If the power fails, a fitter shifts the valve by pressing this part with a rod. It pushes the solenoid's armature, and it must not leak or come out. Volume: 3,000 a year.

Zero is the guide's inner face, outward positive.

- Guide: an 8 mm bore from 0 to 15.5, opened to 9 mm at the inner edge. An O-ring 5.5 × 1.5 seals the bore.
- Armature: its magnetic steel back stands at −2.5 and has to be pushed to −5.5. Two 3 mm oil holes in it, 5.4 mm from the axis, must stay partly open.
- Tube round the inner end: 16 mm bore.
- Coil nut: its outer face is at 19.5. The part stays below that, so that nothing knocks it.

The armature's spring resists with up to 34 N; the hand force should not pass 50 N. The return line's oil acts on the inner end, and reaches 207 bar if that line is blocked. Rain and hosing reach the outer end.

Brass stands the weather without plating, and as it isn't magnetic it can't cling to the armature. C360 is turned straight from bar.

The shank is 7.94 mm in the 8 mm bore and ends at 16, which is 3.5 mm below the nut's face. A dimple there centres the rod. The O-ring's groove is 5.5 mm in diameter, 2 wide, centred at 9, so the ring stays in the bore over the 3 mm stroke. It is squeezed from 1.5 to 1.25 mm, or 17%.

An 11 mm head, 2.5 thick, fills the space to the armature and keeps the plunger in. At 207 bar the oil pushes it outward with 20.7 × 50.3 mm² = 1.04 kN, which shears the head at 17 MPa. The armature's oil holes reach out to 6.9 mm from the axis, past the head's 5.5.

Each bar in the return line adds 5 N to the spring's 34 N, and the O-ring's friction roughly 5 to 10 N more. Drained into the return line, the part would therefore miss the 50 N limit above 1 to 2 bar. So the oil behind it drains to the tank through a line of its own, at no more than 1 bar: 34 + 10 + 5 = 49 N. This is asked of the main body's designer: the M6 selector plug goes into the thread under the pilot valve's port T, 16 mm below the pad, instead of into port Y. Whoever pipes the machine runs the line from port Y. This part keeps its shape, and its head still holds 207 bar if that line is blocked.

The part in CadQuery (millimetres):

```python
"""Override plunger. Z runs outward; the guide's inner face, the brief's zero, is at TUBE_FLOOR, z = 60."""

import cadquery as cq

PILOT_STROKE = 3
PLUNGER_D = 8
TUBE_END = 75.5
POLE_Z = 26
SHIM_T = 0.5
ARMATURE_Z = POLE_Z + SHIM_T + PILOT_STROKE
ARMATURE_L = 28
PLUNGER_HEAD = 2.5
TUBE_FLOOR = ARMATURE_Z + ARMATURE_L + PLUNGER_HEAD
PLUNGER_SEAL = (5.5, PLUNGER_D, 2)  # bore, seat and depth of an O-ring's recess
PLUNGER_SEAL_Z = 69


def shaft(profile):
    """A solid of revolution about Z through (diameter, z) points."""
    points = [(0, profile[0][1]), *profile, (0, profile[-1][1])]
    return (
        cq.Workplane("XZ")
        .polyline([(d / 2, z) for d, z in points])
        .close()
        .revolve(360, (0, 0, 0), (0, 1, 0))
    )


def ring(outer, bore, length, z=0):
    return cq.Workplane("XY", origin=(0, 0, z)).circle(outer / 2).circle(bore / 2).extrude(length)


PLUNGER_OUTSIDE = [(11, TUBE_FLOOR - PLUNGER_HEAD), (11, TUBE_FLOOR), (PLUNGER_D - 0.06, TUBE_FLOOR),
                   (PLUNGER_D - 0.06, TUBE_END), (PLUNGER_D - 1, TUBE_END + 0.5)]


def seal_groove(seal, z):
    bore, seat, depth = seal
    return ring(seat, bore, depth, z - depth / 2)


# dimple for the tool
dimple = cq.Solid.makeCone(0, 1.2, 1.2, pnt=cq.Vector(0, 0, TUBE_END + 0.5 - 1.2))

plunger = (
    shaft(PLUNGER_OUTSIDE)
    .cut(seal_groove(PLUNGER_SEAL, PLUNGER_SEAL_Z))
    .cut(cq.Workplane(obj=dimple))
)

result = plunger
```
